A camera bridge runs from front to back on two level rails. This part carries the left rail on two legs. In mm, x counts inwards from the legs' outer faces, y from the machine's front.

- Legs, 25 x 100 on top, at y 97 and 667: M8 threads at x 12.5, 30 either side in y, and between them a 5.02 hole, 10 deep, for a 5 mm dowel.
- Rail, 15 wide and 550 long, centred at x 40, y 514, with nine M4 screws at 60 pitch. Its seat lies 38 above the legs.
- The rail's carriages are 34 wide.
- A cable post, 40 in x and 30 in y, stands on top at x 38, y 808, with two M6 threads 20 apart in x.
- Past its end buffer, the moving head can reach x 63 at this part's height.
- Load: 100 N, anywhere along the rail.
- The rail must lie straight without being set by hand.

The rail needs a straight seat, and the legs need a stiff tie. A solid 6061-T6 bar, 60 x 40 x 776 mm, does both. The worst sag is midway between the legs: 100 x 570³ / (48 x 70,000 x 320,000) = 0.017 mm.

A groove 15.05 mm wide and 2 mm deep takes the rail, so the milling machine sets its line, not the fitter. Groove and top are cut in one set-up. The groove is 562 mm long, 12 mm more than the rail, because the cutter leaves round ends.

The leg screws go down through the beam with their heads sunk 9 mm. Their recesses end at x 19.75, and the carriages begin at x 23, so the screws can be reached with the rail in place. Dowel holes underneath place the beam on its legs. The cable post is screwed from below, with heads sunk 7 mm, and the beam runs on to y 823 to carry it.

The part in OpenSCAD (millimetres):

```openscad
// Left Y beam. Its top lies on z = 0 and its middle on x = 0, so the brief's x is 30 more; y is the brief's.
//
// What stands under side > 0 is cut in the right beam only.

$fn = 96;
eps = 0.01;

OPENING_Y = [147, 617];  // the opening in the cabinet's side, from leg to leg
POST_W = 40;
POST_X = 263;
BASE_X = POST_X + POST_W / 2;
LEG_T = 25;
LEG_W = 100;
LEG_SCREW = 30;
LEG_X = BASE_X - LEG_T / 2;
LEG_Y = [OPENING_Y[0] - LEG_W / 2, OPENING_Y[1] + LEG_W / 2];
DOWEL_D = 5;
DOWEL_L = 16;
Y_BEAM_W = 60;
Y_BEAM_H = 40;
Y_BEAM_Y = [47, 823];
Y_BEAM_X = BASE_X - Y_BEAM_W / 2;
RAIL_INSET = 10;
Y_TRAVEL = 370;
OVERRUN = 14;
LIMIT_TRIP = 5;
RAIL_W = 15;
RAIL_PITCH = 60;
GROOVE = 2;
Y_RAIL_L = 550;
Y_RAIL_HOLES = [for (k = [0:8]) RAIL_PITCH * (k - 4)];
SADDLE_L = 130;
SADDLE_Y = 514;
BUFFER_L = 15;
Y_THREAD = Y_TRAVEL + SADDLE_L + 2 * (BUFFER_L + OVERRUN);
Y_SHOULDER = SADDLE_Y - Y_THREAD / 2;
Y_BRACKET_SCREWS = [for (s = [-52, -28], x = [-22, 22]) [x, s]];  // right beam only: across, and along from its ball screw's fixed bearing
EAR_SCREW = 14;
EAR_EDGE = 8;
SUPPORT_L = 30;
SENSOR = [27, 12, 7];
SENSOR_FACE = 7;
HOME_OFFSET = 35;
DOG = 7;
Y_DOG_X = 23;
LIMIT = LIMIT_TRIP + (SENSOR_FACE + DOG) / 2;
Y_SENSORS = [for (s = [-Y_TRAVEL / 2 - LIMIT, HOME_OFFSET - Y_TRAVEL / 2, Y_TRAVEL / 2 + LIMIT]) SADDLE_Y + s];
// right beam only: the end at which each Y sensor has its screw and its lead, and the lead's hole
SENSOR_LEADS = [-1, 1, 1];
SENSOR_HOLE = 32;
SENSOR_HOLE_D = 8;
Y_CHAIN_X = -245;
CHAIN_POST_W = 30;
CHAIN_POST_Y = Y_BEAM_Y[1] - CHAIN_POST_W / 2;
CHAIN_POST_SCREWS = [-10, 10];
PITCH = [[3, 0.5], [4, 0.7], [5, 0.8], [6, 1], [8, 1.25], [10, 1.5], [16, 2]];
TAP_DRILL = [[3, 2.5], [4, 3.3], [5, 4.2], [6, 5], [8, 6.8], [10, 8.5], [16, 14]];
TAP_DEPTH = [[3, 8], [4, 12], [5, 12], [6, 14], [8, 18]];
CLEAR = [[3, 3.4], [4, 4.5], [5, 5.5], [6, 6.6], [8, 9], [10, 11]];
COUNTERBORE = [[3, 6.5], [4, 8], [5, 9.5], [6, 11], [8, 14.5]];
PRESS = 0.03;
LEG_SINK = 9;
PLATE_SINK = 7;
UP = [0, 0, 0];
DOWN = [180, 0, 0];

// Holes into the face that looks that way.
module drill(d, spots, face, depth) {
    for (spot = spots)
        translate(spot)
            rotate(face)
                translate([0, 0, -depth])
                    cylinder(d = d, h = depth + eps);
}

// Blind tapped holes, drilled three pitches deeper than their thread.
module tap(m, spots, face, depth = 0) {
    thread = depth > 0 ? depth : lookup(m, TAP_DEPTH);
    drill(m, spots, face, thread);
    drill(lookup(m, TAP_DRILL), spots, face, thread + 3 * lookup(m, PITCH));
}

// Blind reamed holes, drilled 1 deeper than the reamer goes.
module dowel_hole(d, spots, face, depth) {
    drill(d, spots, face, depth);
    drill(round(d) - 0.2, spots, face, depth + 1);
}

module counterbore(m, spots, face, through, sink) {
    drill(lookup(m, CLEAR), spots, face, through + eps);
    drill(lookup(m, COUNTERBORE), spots, face, sink);
}

LEG_SCREWS = [for (y = LEG_Y, s = [-LEG_SCREW, LEG_SCREW]) y + s];
SUPPORT_SCREWS = [for (x = [-EAR_SCREW, EAR_SCREW]) [x, SUPPORT_L - EAR_EDGE]];

module rail_groove(length, r = 5) {
    translate([0, 0, -GROOVE])
        linear_extrude(GROOVE + eps)
            offset(r = r)
                square([RAIL_W + 0.05 - 2 * r, length + 12 - 2 * r], center = true);
}

side = -1;

leg_x = side * (LEG_X - Y_BEAM_X);
rail_x = -side * RAIL_INSET;

difference() {
    translate([-Y_BEAM_W / 2, Y_BEAM_Y[0], -Y_BEAM_H])
        cube([Y_BEAM_W, Y_BEAM_Y[1] - Y_BEAM_Y[0], Y_BEAM_H]);

    translate([rail_x, SADDLE_Y, 0])
        rail_groove(Y_RAIL_L);
    tap(4, [for (s = Y_RAIL_HOLES) [rail_x, SADDLE_Y + s, -GROOVE]], UP);
    counterbore(8, [for (y = LEG_SCREWS) [leg_x, y, 0]], UP, Y_BEAM_H, LEG_SINK);
    dowel_hole(DOWEL_D - PRESS, [for (y = LEG_Y) [leg_x, y, -Y_BEAM_H]], DOWN, DOWEL_L / 2);

    if (side > 0) {
        tap(6, [for (p = Y_BRACKET_SCREWS) [p[0], Y_SHOULDER + p[1], 0]], UP, 16);
        tap(6, [for (p = SUPPORT_SCREWS) [p[0], Y_SHOULDER + Y_THREAD + p[1], 0]], UP);
        tap(3, [for (i = [0:2]) [Y_DOG_X, Y_SENSORS[i] + SENSOR_LEADS[i] * SENSOR[0] / 3, 0]], UP);
        drill(SENSOR_HOLE_D, [for (i = [0:2]) [Y_DOG_X, Y_SENSORS[i] + SENSOR_LEADS[i] * SENSOR_HOLE, 0]], UP, Y_BEAM_H + eps);
    } else {
        counterbore(6, [for (x = CHAIN_POST_SCREWS) [Y_CHAIN_X + Y_BEAM_X + x, CHAIN_POST_Y, -Y_BEAM_H]], DOWN, Y_BEAM_H, PLATE_SINK);
    }
}
```
